One of two side plates of a swinging arm that carries a track's drive sprocket. It is also the back wall of a greased chain case. Datum: pivot axis at x = 0, x toward the sprocket; depth w from the plate's inner face, outward.

- Pivot: plain bush, 75 mm outside, 8 long, with an 83 mm flange seated at w = 8; a retaining ring, 83 mm over its lugs, follows, up to w = 13.
- Sprocket: bearing cup, 76 mm, at x = 201.4. Its 100 mm flange seats at w = 15. The cup is turned to tension the chain and must then lock, by friction and by index holes 45 mm from its centre.
- Tie posts with 14 mm ends at (98, ±35), each held by an M10 button screw, head 17.5 x 5.5.
- M6 cover posts at (54, 0), (75, ±23), (120, 0). The cover's gasket lies on the outermost 7 mm of the plate's outer face.
- Chain pins pass at w = 20.

Peak load is 7 kN between cup and pivot: 5.6 from the chain and 1.4 from the track. 400 a year.

The seats fix the depth at 15 mm. The outline is the simplest that surrounds both bores: two 58 mm radii joined by straights, which leaves 20 mm of wall round each. Even through the pivot bore, 7 kN on 524 mm² is only 13 MPa, so 6061 is enough. It is laser cut, then both seats are milled in one set-up so that their distance holds, and it is anodised.

An 88 mm recess, 7 deep, takes the bush's flange and the retaining ring below the surface. The tie screws are sunk 6 mm, because otherwise their heads would reach w = 20.5 and meet the chain's pins.

To lock the cup, a 2 mm slit opens its bore to the end of the plate, with an M6 screw across it. Left empty, the slit would also open the chain case: the cup's flange covers it up to 50 mm from the cup's centre and the gasket only from 51 mm, which would leave a hole of 1 x 2 mm for grease to leave and water to enter. So the slit is filled with neutral-curing, oil-resistant silicone sealant over its whole 20 mm each time the cup has been clamped, before the cover goes on. Clamping comes first, so that no sealant gets between cup and bore and takes their friction. Whoever tensions the chain therefore also cuts out the old sealant, wipes the slit free of grease and fills it again, and gives it a day to set before it meets water. An M4 thread at x = 156.4 takes the index screw. Four M6 threads hold the cover posts.

The model, in build123d:

```python
"""Outer cheek. It is also the back of the chain case; all seats are cut from its outer face"""

import math
from build123d import *

def step(start, length, angle):
    """The place that lies length away from start, angle degrees from +x."""
    return start[0] + length * math.cos(math.radians(angle)), start[1] + length * math.sin(math.radians(angle))


def heading(start, end):
    return math.degrees(math.atan2(end[1] - start[1], end[0] - start[0]))


LEAD = 0.5  # lead-in chamfer
CLEAR = {3: 3.4, 4: 4.5, 5: 5.5, 6: 6.6, 8: 9, 10: 11, 12: 13}  # clearance holes
PITCH = {3: 0.5, 4: 0.7, 5: 0.8, 6: 1, 8: 1.25, 10: 1.5, 12: 1.75}
TAP_DRILL = {3: 2.5, 4: 3.3, 5: 4.2, 6: 5, 8: 6.8, 10: 8.5}
DRILL_POINT = 140
CHAIN_PITCH = 15.875
CHAIN_TEETH = 17
CHAIN_LINKS = 42
ARM_L = (CHAIN_LINKS - CHAIN_TEETH) / 2 * CHAIN_PITCH
CHEEK_T = 15
ARM_R = 58
CHEEK_RECESS = 7
RECESS_D = 88
THROW = 3
CUP_D = 76
CUP_L = ARM_L + THROW  # with a new chain the cup's thick side points away from the pivot
INDEX_R = 45
SLIT, PINCH_R, PINCH_SEAT, PINCH_SINK_D, PINCH_THREAD = 2, 48, 12, 11, 14  # the screw that clamps a cup in its cheek
GUARD_SCREWS = [(54, 0), (75, 23), (75, -23), (120, 0)]  # along and across the arm; the first stands just clear of the chain wheel on the pivot axis
ARM_POSTS = [(98, 35), (98, -35)]
POST_SPIGOT = 14
POST_SINK = 6
POST_SINK_D = 19
BUSH_70 = (70, 75, 83, 2, 10)
UP = (Align.CENTER, Align.CENTER, Align.MIN)


def runs(discs):
    """The straights that lead from each disc (x, y, r) to the next, anticlockwise, as (start, end, heading). A negative r is passed on its other side."""
    out = []
    for a, b in zip(discs, [*discs[1:], discs[0]]):
        way = heading(a, b) + math.degrees(math.asin((a[2] - b[2]) / math.dist(a[:2], b[:2])))
        out.append((step(a, a[2], way - 90), step(b, b[2], way - 90), way))
    return out


def wrap(*discs):
    """The outline that a taut band makes round the discs."""
    straights, edges = runs(discs), []
    for disc, (_, arrive, before), (leave, end, after) in zip(discs, [straights[-1], *straights], straights):
        turn = (after - before) % 360 if disc[2] > 0 else -((before - after) % 360)
        if disc[2]:
            edges.append(Edge.make_three_point_arc(arrive, step(disc, disc[2], before + turn / 2 - 90), leave))
        edges.append(Edge.make_line(leave, end))
    return Face(Wire(edges))


def half_section(*corners):
    """Half the section of a turned piece, from corners (diameter, z) or (diameter, z, chamfer)."""
    ring, points = [Vector(c[0] / 2, 0, c[1]) for c in corners], []
    for k, (corner, here) in enumerate(zip(corners, ring)):
        points += [here + (ring[n % len(ring)] - here).normalized() * corner[2] for n in (k - 1, k + 1)] if len(corner) > 2 else [here]
    return Face(Wire.make_polygon(points))


def tapped(size, depth):
    """A blind tapped hole from z = 0 down: the thread, three pitches more of the tap drill, and its point."""
    core, floor = TAP_DRILL[size], -depth - 3 * PITCH[size]
    point = core / 2 / math.tan(math.radians(DRILL_POINT / 2))
    return Solid.revolve(half_section((0, 1), (size, 1), (size, -depth), (core, -depth), (core, floor), (0, floor - point)), 360, Axis.Z)


def arm_outline(radius):
    """X runs from the pivot to the sprocket."""
    return wrap((0, 0, radius), (CUP_L, 0, radius))


INDEX_SCREW = CUP_L - INDEX_R, 0
PINCH = Plane((CUP_L + PINCH_R, 0, CHEEK_T / 2), (1, 0, 0), (0, -1, 0)).location  # in the slit, looking at the screw's head


def cup_clamp():
    """What is cut from a cheek so that it clamps its bearing cup: the slit, and the hole and the open seat of the screw across it."""
    with BuildPart(mode=Mode.PRIVATE) as cut:
        with Locations((CUP_L, 0)):
            Box(2 * ARM_R, SLIT, CHEEK_T, align=(Align.MIN, Align.CENTER, Align.MIN))
        with Locations(PINCH):
            Cylinder(CLEAR[6] / 2, PINCH_SEAT, align=UP)
            with Locations((0, 0, PINCH_SEAT)):
                Cylinder(PINCH_SINK_D / 2, ARM_R, align=UP)
                Box(ARM_R, PINCH_SINK_D, ARM_R, align=(Align.MIN, Align.CENTER, Align.MIN))
            with Locations((0, 0, -SLIT / 2)):
                add(tapped(6, PINCH_THREAD))
    return cut.part


def seat_mouths(cheek):
    return cheek.edges().filter_by(GeomType.CIRCLE).filter_by(lambda e: min(abs(2 * e.radius - d) for d in (CUP_D, BUSH_70[1])) < 0.01)


with BuildPart() as cheek:
    with BuildSketch():
        add(arm_outline(ARM_R))
    extrude(amount=CHEEK_T)
    with Locations((0, 0, CHEEK_T)):
        CounterBoreHole(BUSH_70[1] / 2, RECESS_D / 2, CHEEK_RECESS)
        with Locations((CUP_L, 0)):
            Hole(CUP_D / 2)
        with Locations(*ARM_POSTS):
            CounterBoreHole(POST_SPIGOT / 2, POST_SINK_D / 2, POST_SINK)
        with Locations(*GUARD_SCREWS):
            Hole(6 / 2)
        with Locations(INDEX_SCREW):
            Hole(4 / 2)
    chamfer(seat_mouths(cheek).filter_by(lambda e: e.center().Z > CHEEK_T / 2), LEAD)
    add(cup_clamp(), mode=Mode.SUBTRACT)  # the slit is filled with silicone sealant once the cup is clamped, to keep the chain case shut

result = cheek.part
```
